- End cover of a small induction motor; holds the bearing that takes the rotor's thrust, 280 N either way.
- Datum: motor axis and joint plane with the frame; depths run outward, x sideways, y to the back.
- Frame: 64 mm bore, outline of four flats 73.6 mm across, M3 threads at (16.5, −32.5), (32.5, 16.5), (−16.5, 32.5), (−16, −32).
- Bearing: 22 × 7, at depth 1.5 to 8.5. Shaft ends at depth 10.5 and carries an 8 mm circlip outside the bearing.
- Rotor: an end ring 20 to 41 mm across turns inside the frame, from 2.5 mm past the joint.
- Winding: 44 to 57 mm across, to depth 3.5; a 16 × 7 mm protector on its outward end, centred at (0, 24.75), to depth 7.5.
- Three 1.8 mm leads leave at the front through a rubber block 17 wide, 6.5 deep and 8.4 high, squeezed to 7. A tongue 2 mm wide stands 1.2 mm proud on each side, its middle 2.8 mm in from the outer face.
- An earth wire needs its own M3 screw.
- Dust and damp wiping; room to depth 30. Yearly need 4,000.

Thrust in both directions decides the centre. The bearing sits between a 15 mm shoulder bore and a 22 mm circlip in a 23 mm groove, inside a hub that stands 1.5 mm past the joint. A 16 mm seat outside takes a bought end cap seal.

Die-cast A380 gives the hub, the lead slot and the screw recesses in one shot; the spigot and bores are turned afterward. The 2.5 mm spigot, 63.97 mm across, centres the cap in the frame.

The cap is 15 mm deep with a floor at least 3 mm thick, so the winding and its protector clear it. The lead slot opens toward the joint, so the rubber block drops in and the frame closes it. Screw heads sink into notches and one round recess, all 3.6 mm deep. The fourth notch has 5.4 mm of thread for the earth screw.

CAD program (CadQuery, mm):

```python
"""Rear cap. z = 0 is its outer face and z runs inward: the joint plane lies at z = 15, and depth d at z = 15 - d."""

import math
import cadquery as cq

REAR_BEARING = (8, 22, 7)  # 608, locked against the rotor's thrust
END_CAP = (16, 4)  # outside and width of the seal that shuts the rear cap
SLIP = 0.03  # f7 on the spigot
LEAD_IN = 0.5
STOCK = 0.5  # on die-cast faces that are machined
BOSS_DRAFT = 3
M3_CLEAR = 3.4
CAP_HEIGHT = 15
FLAT_OUT, FLAT_HALF, ROUND_RADIUS, LOBE_RADIUS = 36.8, 20.8, 35.9, 2
CAP_DRAFT = 1.2
BORE_GROOVE = 23
BORE_GROOVE_WIDTH = 1.1
CAP_SCREW_X = 16.5
CAP_SCREW_Y = -32.5
NOTCH_SPOTS = [(CAP_SCREW_X, CAP_SCREW_Y), (-CAP_SCREW_Y, CAP_SCREW_X), (-CAP_SCREW_X, -CAP_SCREW_Y), (CAP_SCREW_Y, -CAP_SCREW_X)]
NOTCH_RADIUS, NOTCH_DEPTH = 3.4, 3.6
SUNK_SPOT, SUNK_HEAD = (-16, -32), 6.6  # the fourth cap screw, beside the grommet
CAP_SCREW_SPOTS, EARTH_SPOT = NOTCH_SPOTS[:3] + [SUNK_SPOT], NOTCH_SPOTS[3]
EARTH_THREAD_END = 9
CAP_POCKET, CAP_POCKET_SPOTS = 4.5, [(-x, y) for x, y in NOTCH_SPOTS[1:]]  # core out the corners without a screw
CAP_FLOOR, CAP_ROOM, CAP_SPIGOT_HEIGHT = 3, 61, 2.5
REAR_HUB, REAR_HUB_END, REAR_SHOULDER = 28, 16.5, 15
REAR_BEARING_AT, END_CAP_SEAT = 6.5, 4.2
REAR_BEARING_END = REAR_BEARING_AT + REAR_BEARING[2]
GROMMET_WIDTH = 17
GROMMET_HEIGHT = 7
GROMMET_DEPTH = 6.5
TONGUE_WIDTH, TONGUE_PROUD, TONGUE_AT = 2, 1.2, 2.8
STATOR = 64


def slope(angle, length):
    return length * math.tan(math.radians(angle))


def turned(profile):
    """A ring or shaft from its half section: (diameter, z) all round."""
    return cq.Workplane("XZ").polyline([(d / 2, z) for d, z in profile]).close().revolve(360, (0, 0, 0), (0, 1, 0))


def cone(at, diameter, start, end, draft):
    """A drafted boss or core pin: `diameter` at `start`, smaller toward `end`."""
    tip = diameter - 2 * slope(draft, abs(end - start))
    return turned([(0, start), (diameter, start), (tip, end), (0, end)]).translate((*at, 0))


def drafted(outline, start, end, draft):
    """A solid from outline(inset): inset 0 at `start`, drawn in by the draft toward `end`."""
    sections = ((start, 0), (end, slope(draft, abs(end - start))))
    wires = [outline(inset).translate(cq.Vector(0, 0, z)) for z, inset in sections]
    return cq.Workplane(obj=cq.Solid.makeLoft(wires, True))


def motor_outline(inset):
    """A round shell with four flat lobes."""
    out, half, radius, blend = FLAT_OUT - inset, FLAT_HALF - inset, ROUND_RADIUS - inset, 1.5
    blend_x = math.sqrt((radius + blend) ** 2 - (half + blend) ** 2)
    scale = radius / (radius + blend)
    round_x, round_y = blend_x * scale, (half + blend) * scale
    quarter = [
        (out, half - LOBE_RADIUS),
        (out - LOBE_RADIUS, half),
        (blend_x, half),
        (round_x, round_y),
        (round_y, round_x),
        (half, blend_x),
        (half, out - LOBE_RADIUS),
        (half - LOBE_RADIUS, out),
    ]
    path = cq.Workplane("XY").moveTo(out, LOBE_RADIUS - half)
    for c, s in ((1, 0), (0, 1), (-1, 0), (0, -1)):
        p = [(x * c - y * s, x * s + y * c) for x, y in quarter]
        path = (
            path.lineTo(*p[0])
            .tangentArcPoint(p[1], relative=False)
            .lineTo(*p[2])
            .tangentArcPoint(p[3], relative=False)
            .tangentArcPoint(p[4], relative=False)
            .tangentArcPoint(p[5], relative=False)
            .lineTo(*p[6])
            .tangentArcPoint(p[7], relative=False)
        )
    return path.close().val()


def grommet_outline(inset):
    """The lead exit seen along the motor: a slot through the wall with a groove in each side."""
    x = GROMMET_WIDTH / 2 - inset
    groove_x = x + TONGUE_PROUD
    y, half_depth = -FLAT_OUT + GROMMET_DEPTH / 2, (GROMMET_DEPTH + 6) / 2
    groove_y, half_groove = -FLAT_OUT + TONGUE_AT, TONGUE_WIDTH / 2 - inset
    side = [
        (x, y - half_depth),
        (x, groove_y - half_groove),
        (groove_x, groove_y - half_groove),
        (groove_x, groove_y + half_groove),
        (x, groove_y + half_groove),
        (x, y + half_depth),
    ]
    points = side + [(-px, py) for px, py in reversed(side)]
    return cq.Wire.makePolygon([cq.Vector(px, py, 0) for px, py in points], close=True)


def lead_exit():
    return drafted(lambda inset: grommet_outline(inset - 0.3), CAP_HEIGHT + CAP_SPIGOT_HEIGHT + STOCK, CAP_HEIGHT - GROMMET_HEIGHT, 1.7)


def notch_outline(inset):
    return (
        cq.Workplane("XY")
        .center(CAP_SCREW_X + NOTCH_RADIUS, CAP_SCREW_Y - NOTCH_RADIUS)
        .rect(2 * NOTCH_RADIUS, 2 * NOTCH_RADIUS)
        .offset2D(NOTCH_RADIUS - inset)
        .val()
    )


face, top, spigot = CAP_HEIGHT + STOCK, CAP_HEIGHT + CAP_SPIGOT_HEIGHT, STATOR - SLIP

# shell and spigot
cap = drafted(lambda inset: motor_outline(inset + slope(CAP_DRAFT, STOCK)), CAP_HEIGHT, 0, CAP_DRAFT)
cap = cap.faces("<Z").edges().fillet(0.6)
cap = cap.union(
    cq.Workplane("XY", origin=(0, 0, CAP_HEIGHT)).circle(spigot / 2).extrude(CAP_SPIGOT_HEIGHT).faces(">Z").edges().chamfer(LEAD_IN)
)

# room for the windings, with the bearing hub on its floor
cap = cap.cut(cone((0, 0), CAP_ROOM, top + STOCK, CAP_FLOOR, BOSS_DRAFT))
cap = cap.union(cone((0, 0), REAR_HUB + 1, CAP_FLOOR, REAR_HUB_END, BOSS_DRAFT))
cap = cap.edges().filter(lambda e: abs(e.Center().z - CAP_FLOOR) < 0.001).fillet(1.5)

cap = cap.cut(lead_exit())

# corners: pockets, earth screw, sunk screw head and notches
for at in CAP_POCKET_SPOTS:
    cap = cap.cut(cone(at, CAP_POCKET, face, CAP_FLOOR + 1, BOSS_DRAFT))
cap = cap.cut(cone(EARTH_SPOT, CAP_POCKET, face, EARTH_THREAD_END, BOSS_DRAFT))
cap = cap.cut(cone(SUNK_SPOT, SUNK_HEAD, 0, NOTCH_DEPTH, 5))
notch = drafted(notch_outline, 0, NOTCH_DEPTH, 5)
for angle in (0, 90, 180, 270):
    cap = cap.cut(notch.rotate((0, 0, 0), (0, 0, 1), angle))

# seal seat, shoulder, bearing seat and its groove
cap = cap.cut(
    turned(
        [
            (0, 0),
            (END_CAP[0] + 2 * LEAD_IN, 0),
            (END_CAP[0], LEAD_IN),
            (END_CAP[0], END_CAP_SEAT),
            (REAR_SHOULDER, END_CAP_SEAT),
            (REAR_SHOULDER, REAR_BEARING_AT),
            (REAR_BEARING[1], REAR_BEARING_AT),
            (REAR_BEARING[1], REAR_BEARING_END),
            (BORE_GROOVE, REAR_BEARING_END),
            (BORE_GROOVE, REAR_BEARING_END + BORE_GROOVE_WIDTH),
            (REAR_BEARING[1], REAR_BEARING_END + BORE_GROOVE_WIDTH),
            (REAR_BEARING[1], REAR_HUB_END - LEAD_IN),
            (REAR_BEARING[1] + 2 * LEAD_IN, REAR_HUB_END),
            (0, REAR_HUB_END),
        ]
    )
)

# screw holes
cap = cap.cut(cq.Workplane("XY").pushPoints(CAP_SCREW_SPOTS).circle(M3_CLEAR / 2).extrude(CAP_HEIGHT))
cap = cap.cut(cq.Workplane("XY").pushPoints([EARTH_SPOT]).circle(3 / 2).extrude(EARTH_THREAD_END))

result = cap
```
